- The barrel of a water cannon's nozzle. It guides the water to a ring-shaped outlet and carries a sliding sleeve.
- Datum: the supply flange's face, 100 across, with four M6 threads on an 87 circle and a socket 70 wide and 4.3 deep for a 64 × 3 O-ring. The supply's bore is 60.
- A bracket 4 thick with a 74.5 hole lies on this part's flange, under the same screws.
- An insert, 62 across, stands from 195 to 215. It holds a 62 mm disc whose back is at 235.3, and is pulled forward with up to 3.6 kN.
- The outlet between barrel and disc should have about 1,190 mm².
- The sleeve has a 74 bore and is 125 long. Its rear end moves between 110 and 135, and no water may leak back past it.
- 12 bar, proved at 24; dirty water. 100 a year.

Everything here is round, so the body is turned from 6061 tube and bored from both ends. It is hard anodised against grit and rubbing, and painted except where the sleeve runs.

The bore is 58 mm and opens to 62 at 195, which gives the insert a shoulder. A circlip in a groove at 215 takes its forward pull. The tip ends at 230 with a 2.5 mm chamfer. From there to the disc is 5.9 mm, and round the mean circle that makes 1,190 mm².

The sleeve runs on a 73.8 mm land from 125 to the tip. An O-ring groove at 160 stays covered at both ends of the travel. Behind the land the barrel thins to 67 mm, a 4.5 mm wall: 2.4 × 29 / 4.5 = 15 MPa at proof.

The flange is 10 mm thick. A 74 mm neck in front of it centres the bracket, and a 69.7 mm pilot enters the supply's socket.

The model, in build123d:

```python
"""Nozzle body."""

import math
from build123d import *

CLEAR = {3: 3.4, 4: 4.5, 5: 5.5, 6: 6.6, 8: 9, 10: 11, 12: 13, 16: 18, 20: 21}
PILOT_D = 69.7
PILOT_H = 2
NOZZLE_FLANGE_D, NOZZLE_FLANGE_T, NOZZLE_PCD, BARREL_D, NOZZLE_BORE, HEAD_D, HEAD_Z, NOZZLE_L = 100, 10, 87, 67, 58, 74, 125, 230
VANES_D = 62
VANES_Z = 195
VANES_T = 20
NOZZLE_SEAL_Z = 160
LIP = 2.5
SLEEVE_GROOVE = 68.7  # its greased O-ring is squeezed by 12 %
DOWN = (Align.CENTER, Align.CENTER, Align.MAX)


def polar(r, degrees):
    return (r * math.cos(math.radians(degrees)), r * math.sin(math.radians(degrees)))


def half_section(*corners):
    """The half section of a turned piece, from its corners (diameter, z) or (diameter, z, chamfer)."""
    spots, points = [Vector(c[0] / 2, 0, c[1]) for c in corners], []
    for i, (corner, spot) in enumerate(zip(corners, spots)):
        neighbours = (spots[i - 1], spots[(i + 1) % len(spots)])
        points += [spot + (other - spot).normalized() * corner[2] for other in neighbours] if len(corner) > 2 else [spot]
    return Face(Wire.make_polygon(points))


def drill(places, d, depth):
    """Holes from each place down its z axis."""
    with Locations(*places):
        Cylinder(d / 2, depth, align=DOWN, mode=Mode.SUBTRACT)


def spots(points, z=0):
    return [Pos(x, y, z) for x, y in points]


def circle_of(pcd, angles, z=0):
    return spots([polar(pcd / 2, a) for a in angles], z)


FOUR = (45, 135, 225, 315)

clip, seal, head = VANES_Z + VANES_T, NOZZLE_SEAL_Z, HEAD_D - 0.2
with BuildPart() as body:
    revolve(half_section((NOZZLE_BORE, -PILOT_H, 1), (PILOT_D, -PILOT_H, 0.4), (PILOT_D, 0), (NOZZLE_FLANGE_D, 0, 0.5), (NOZZLE_FLANGE_D, NOZZLE_FLANGE_T, 0.5), (HEAD_D, NOZZLE_FLANGE_T), (HEAD_D, 16), (BARREL_D, 30),
                         (BARREL_D, HEAD_Z - 14), (head, HEAD_Z), (head, seal), (SLEEVE_GROOVE, seal), (SLEEVE_GROOVE, seal + 4), (head, seal + 4), (head, NOZZLE_L, 1), (VANES_D, NOZZLE_L, LIP),
                         (VANES_D, clip + 2.15), (65, clip + 2.15), (65, clip), (VANES_D, clip), (VANES_D, VANES_Z), (NOZZLE_BORE, VANES_Z)), Axis.Z)
    drill(circle_of(NOZZLE_PCD, FOUR, NOZZLE_FLANGE_T), CLEAR[6], NOZZLE_FLANGE_T)

result = body.part
```
